This part closes the pressure end of a twin-piston air actuator and brings air to each piston separately, at up to 0.7 MPa.

Take the centre of the barrel's end face as datum. The face is 40 mm wide and 34 high, with 2.5 mm corner bevels. The 14 mm bores lie 10 mm to either side, and their mouths widen to 15 mm at the face. M3 threads, 7 mm deep, are at ±14.5 mm sideways and ±11.5 mm in height. A piston can come within 0.1 mm of the face, and air must still get at its whole end.

Two speed controllers with M5 threads, 4 mm long, screw in from outside, 12.5 mm to either side of the centre and parallel to the bores. Their bodies are 9.6 mm across. They must seat clear of the cover sheet, whose outer face is 19 mm from the barrel's end. The sheet's opening leaves 5 mm beside the barrel and 0.5 mm above it. The barrel's top is screwed against a flat plate, which reaches 17 mm past the barrel's end, so the block must not stand above the barrel. Make 300 a year.

The controllers have to seat outside the cover, 19 mm away, so the block is 20.5 mm thick and stands 1.5 mm proud of the sheet. It is milled from 6061 to the barrel's outline, which fits the opening.

- **Air ways:** behind each M5 port a 2.5 mm hole runs straight through. It comes out 2.5 mm off the bore's axis, still well inside the seal, so no cross drilling is needed.
- **Seals:** each bore has a round seat, 18 mm across and 1.15 deep, for an O-ring 15 × 1.5. That squeezes it by 23%. The seat also leaves room for air in front of a piston that stops level with the barrel's end.
- **Screws:** pressure lifts the block with 254 mm² × 0.7 = 178 N a bore, on four M3 screws. Their heads are sunk by 6 mm, so that a standard 20 mm screw gets 5.5 mm of thread. The 3.4 mm holes leave 0.2 mm of play: press the block down while the screws are tightened, or it may hold the barrel off the plate above.

The part in build123d (millimetres):

```python
"""Port block."""

from build123d import *

UP = (0, 0, 1)
RIGHT = (1, 0, 0)
LEFT = (-1, 0, 0)
SIDES = (-1, 1)
PITCH = {2: 0.4, 2.5: 0.45, 3: 0.5, 4: 0.7, 5: 0.8}
CLEAR = {2.5: 2.9, 3: 3.4, 4: 4.5, 5: 5.5}
COUNTERBORE = {2.5: 5, 3: 6, 4: 8, 5: 9.5}
FEED_D = 2.5
BARREL_D = 40
BARREL_H = 34
BARREL_EDGE = 2.5
PORT_BLOCK_T = 20.5
PORT_BLOCK_SINK = 6
ROTARY_PORT_Y = 12.5  # M5 air ports
CAP_SCREWS = [(sy * 14.5, sz * 11.5) for sy in SIDES for sz in SIDES]
CAP_SEAT = (18, 1.15)
MODULE = 1
TEETH = 20
PITCH_R = MODULE * TEETH / 2  # the pistons carry racks that drive a pinion between them; their axes lie at its pitch radius


def at(point, way=UP, across=None):
    """The place at point whose Z points along way."""
    return Plane(origin=point, x_dir=across, z_dir=way).location


def turned(*steps):
    """Half section of a turned shape, from (diameter, height) corners."""
    return Face(Wire.make_polygon([(d / 2, 0, z) for d, z in steps]))


def sink(points, way, *steps):
    """Cuts a round hole of (diameter, depth) corners at each point, going in along way."""
    floor = [(0, steps[-1][1])] if steps[-1][0] else []
    cutter = Solid.revolve(turned((0, 0), *steps, *floor), 360, Axis.Z)
    add([cutter.moved(at(point, way)) for point in points], mode=Mode.SUBTRACT)


def bore(points, way, d, depth):
    sink(points, way, (d, 0), (d, depth))


def tap(points, way, m, depth):
    """A blind thread, drilled three pitches deeper."""
    core, deep = m - PITCH[m], depth + 3 * PITCH[m]
    sink(points, way, (m, 0), (m, depth), (core, depth), (core, deep), (0, deep + 0.3 * core))


def counterbore(points, way, m, head, depth):
    sink(points, way, (COUNTERBORE[m], 0), (COUNTERBORE[m], head), (CLEAR[m], head), (CLEAR[m], depth))


def barrel_section(x):
    with BuildSketch(Plane.YZ.offset(x)) as section:
        Rectangle(BARREL_D, BARREL_H)
        chamfer(section.vertices(), BARREL_EDGE)
    return section.sketch


RACK_Y = [s * PITCH_R for s in SIDES]

ports = [(PORT_BLOCK_T, s * ROTARY_PORT_Y, 0) for s in SIDES]
with BuildPart() as cap:
    extrude(barrel_section(0), amount=PORT_BLOCK_T)
    bore([(0, y, 0) for y in RACK_Y], RIGHT, *CAP_SEAT)
    tap(ports, LEFT, 5, 6)
    bore(ports, LEFT, FEED_D, PORT_BLOCK_T)
    counterbore([(PORT_BLOCK_T, y, z) for y, z in CAP_SCREWS], LEFT, 3, PORT_BLOCK_SINK, PORT_BLOCK_T)

result = cap.part
```
